A wire feeder of up to 15 kg rides over a robot's elbow, tilted 8.5° nose up, and this part carries it. It stands on an insulating plate, held by four M8 screws on 76 x 44 mm whose Ø12 insulating sleeves must pass through it. From the centre of that pattern, on the plate's surface, the feeder's M6 threads are at y = ±70 mm, the rear pair 44.3 mm back and 31.4 mm up, the front pair 54.6 mm ahead and 46.2 mm up. The feeder's centre of mass is about 150 mm above the plate, a crash stop throws it sideways with 1 kN, spatter falls on everything, and we need 300 a year.

The feeder's holes are wider apart than the elbow's, and higher at the front. One folded sheet bridges both: a 96 mm wide floor, two upright webs cut to the 8.5° slope, and wings that turn outward to 80 mm under the feeder. It is laser-cut from 3 mm S235 with four bends of 3 mm inner radius, then powder-coated. No welding is needed.

The floor is 130 mm long, and its holes are 12.5 mm to pass the sleeves.

The crash load decides the thickness. 1,000 N at 150 mm lifts one web with 1,000 x 150 / 93 = 1.6 kN. This bends the floor over the 24.5 mm to the screws. Across their holes 105 mm of width is left, so the stress is 1,600 x 24.5 / 158 = 250 MPa. That is just over the steel's 235 MPa, and the floor may take a slight set in a crash. In 2 mm sheet it would be 560 MPa.

CAD program (build123d, mm):

```python
"""Feeder bracket. The origin is on the elbow's axis, with x forward and z up; the centre of the M8 pattern, on the plate's surface, is at x = 50, z = 226."""

import math
from functools import cache
from typing import NamedTuple
from build123d import *

ELBOW_RISE = 155  # from the elbow's axis up to the forearm's roll axis
LEAD = 0.5  # lead-in chamfer of bores and spigots
POINT = 140  # drill point, degrees
PITCH = {3: 0.5, 4: 0.7, 5: 0.8, 6: 1, 8: 1.25, 10: 1.5, 12: 1.75, 14: 2, 16: 2}
CLEAR = {3: 3.4, 4: 4.5, 5: 5.5, 6: 6.6, 8: 9, 10: 11, 12: 13.5, 14: 15.5, 16: 18}
SUB = Mode.SUBTRACT


def grid(us, vs):
    return [(u, v) for u in us for v in vs]


def oblong(u0, u1, v0, v1, r=0):
    return [(u0, v0, r), (u1, v0, r), (u1, v1, r), (u0, v1, r)]


def level(z, way=1, x=0, y=0):
    """A plane that looks up (1) or down (-1)."""
    return Plane((x, y, z), (1, 0, 0), (0, 0, way))


def front(x, way=1, y=0, z=0):
    """A plane that looks along x, with v along z."""
    return Plane((x, y, z), (0, way, 0), (way, 0, 0))


def outline(points, plane=Plane.XY):
    """A face within corners (u, v), or (u, v, radius) where they are rounded."""
    corners, ends, edges = [Vector(*p[:2]) for p in points], [], []
    for k, p in enumerate(points):
        at, r = corners[k], p[2] if len(p) > 2 else 0
        a, b = (corners[k - 1] - at).normalized(), (corners[(k + 1) % len(points)] - at).normalized()
        half = math.radians(a.get_angle(b)) / 2
        ends.append((at + a * (r / math.tan(half)), at + (a + b).normalized() * (r / math.sin(half) - r), at + b * (r / math.tan(half))) if r else (at, None, at))
    for (start, middle, end), following in zip(ends, ends[1:] + ends[:1]):
        if middle is not None:
            edges.append(Edge.make_three_point_arc(start, middle, end))
        if (following[0] - end).length > 1e-6:
            edges.append(Edge.make_line(end, following[0]))
    face = Face(Wire(edges))
    return plane.location * (face if face.normal_at().Z > 0 else -face)


def disc(d, plane=Plane.XY, at=(0, 0)):
    return plane.location * Pos(*at) * Face(Wire.make_circle(d / 2))


def spin(profile, plane=Plane.XY, mode=Mode.ADD):
    """Revolves corners (radius, height) about the plane's normal."""
    return revolve(outline(profile, Plane(plane.origin, plane.x_dir, -plane.y_dir)), Axis(plane.origin, plane.z_dir), mode=mode)


def pad(sketch, plane, start, end, mode=Mode.ADD):
    """Extrudes corners, or a circle of that diameter, between two heights over the plane."""
    at = plane.offset(start)
    return extrude(outline(sketch, at) if isinstance(sketch, list) else disc(sketch, at), end - start, plane.z_dir, mode=mode)


class Flat(NamedTuple):
    """A face: all that stands over it, within the sketch and outside the island's diameter, is cut away."""
    plane: Plane
    sketch: list | float
    height: float
    island: float = 0


class Bore(NamedTuple):
    """Steps (diameter, depth); fits: the diameters that are H7, with a lead-in at each mouth."""
    plane: Plane
    steps: list
    fits: tuple = ()


class Groove(NamedTuple):
    """A face groove for an O-ring."""
    plane: Plane
    bore: float
    cord: float

    width = property(lambda self: self.cord * 1.4)
    depth = property(lambda self: self.cord * 0.8)


class Holes(NamedTuple):
    """Equal holes: "clear", "tap" or "ream"; seat: (diameter, height) of a spot face or counterbore whose floor is the plane."""
    plane: Plane
    at: list
    d: float
    depth: float
    kind: str = "clear"
    through: bool = False
    seat: tuple = ()
    pitch: float = 0

    @property
    def drill(self):
        return self.d - 0.15 if self.kind == "ream" else round(self.d - self.pitch, 2)

    @property
    def drill_depth(self):
        return self.depth if self.through else self.depth + (0.6 if self.kind == "ream" else 3 * self.pitch)

    def places(self, lift=0.0):
        return [self.plane.location * Pos(u, v, lift) for u, v in self.at]


def clearance(plane, at, m, depth, seat=()):
    return Holes(plane, at, CLEAR[m], depth, "clear", True, seat)


def tapped(plane, at, m, depth, through=False, seat=(), pitch=0):
    return Holes(plane, at, m, depth, "tap", through, seat, pitch or PITCH[m])


def machine(*features):
    """Cuts features into the part that is being built."""
    for f in features:
        if isinstance(f, Flat):
            face = outline(f.sketch, f.plane) if isinstance(f.sketch, list) else disc(f.sketch, f.plane)
            extrude(face.cut(disc(f.island, f.plane)).faces() if f.island else face, f.height, f.plane.z_dir, mode=SUB)
        elif isinstance(f, Groove):
            spin(oblong(f.bore / 2, f.bore / 2 + f.width, -f.depth, 0), f.plane, SUB)
        elif isinstance(f, Bore):
            profile, top = [(0, 0)], 0
            for d, depth in f.steps:
                profile += [(d / 2 + LEAD, -top), (d / 2, -top - LEAD)] if d in f.fits else [(d / 2, -top)]
                profile, top = profile + [(d / 2, -depth)], depth
            spin(profile + [(0, -top)], f.plane, SUB)
        else:
            profile = [(0, f.seat[1]), (f.seat[0] / 2, f.seat[1]), (f.seat[0] / 2, 0)] if f.seat else [(0, 0)]
            profile += [(f.d / 2, 0), (f.d / 2, -f.depth if f.kind == "tap" else -f.drill_depth)]
            if f.kind == "tap" and not f.through:
                profile += [(f.drill / 2, -f.depth), (f.drill / 2, -f.drill_depth)]
            profile += [(0, -f.drill_depth - (0 if f.through else f.drill / 2 / math.tan(math.radians(POINT / 2))))]
            hole = spin(profile, mode=Mode.PRIVATE)
            add([place * hole for place in f.places()], mode=SUB)


FEEDER_PAD = level(ELBOW_RISE + 66, x=50)
ELBOW_FEEDER_SCREWS = tapped(FEEDER_PAD, grid((-38, 38), (-22, 22)), 8, 15)
FEEDER_TILT, FEEDER_AT, FEEDER_RAIL = 8.5, (21, 290), 30
FEEDER = Pos(FEEDER_AT[0], 0, FEEDER_AT[1]) * Rot(0, -FEEDER_TILT, 0)  # the middle of the case's underside, on the elbow
BRACKET, BRACKET_BEND, BRACKET_HALF, BRACKET_WING = 3, 3, 48, 80
BRACKET_FOOT, BRACKET_TOP = (-6, 124), (-34, 94)  # along the elbow, and along the feeder
FEEDER_INSULATOR = 5
FEEDER_BUSH = (8, 12, 6, 20, 2.5)  # screw, sleeve and its length, collar and its thickness; the sleeve reaches into the plate
BRACKET_FLOOR = FEEDER_PAD.offset(FEEDER_INSULATOR)
BRACKET_FOOT_HOLES = Holes(BRACKET_FLOOR.offset(BRACKET), ELBOW_FEEDER_SCREWS.at, FEEDER_BUSH[1] + 0.5, BRACKET, through=True)
BRACKET_TOP_HOLES = clearance(Plane(FEEDER * level(-FEEDER_RAIL - BRACKET, -1).location), grid((-20, 80), (-70, 70)), 6, BRACKET)


@cache
def make_feeder_bracket():
    t, r, half, floor = BRACKET, BRACKET_BEND, BRACKET_HALF, BRACKET_FLOOR.origin.Z
    along = Plane(FEEDER * front(0, z=-FEEDER_RAIL).location)
    with BuildPart() as bracket:
        foot = [(-half, floor, r + t), (half, floor, r + t), (half, floor + r + t), (half - t, floor + r + t), (half - t, floor + t, r), (t - half, floor + t, r), (t - half, floor + r + t), (-half, floor + r + t)]
        pad(foot, front(0), *BRACKET_FOOT)
        knees = [(FEEDER * Pos(u, 0, -FEEDER_RAIL - r - t)).position for u in BRACKET_TOP[::-1]]
        for way in (1, -1):
            pad([*((x, floor + r + t) for x in BRACKET_FOOT), *((p.X, p.Z) for p in knees)], Plane.XZ, *sorted((way * half, way * (half - t))))
            wing = [(half - t, -r - t), (half, -r - t), (half, -t, r), (BRACKET_WING, -t), (BRACKET_WING, 0), (half - t, 0, r + t)]
            pad([(way * p[0], *p[1:]) for p in wing], along, *BRACKET_TOP)
        machine(BRACKET_FOOT_HOLES, BRACKET_TOP_HOLES)
    return bracket.part


result = make_feeder_bracket()
```
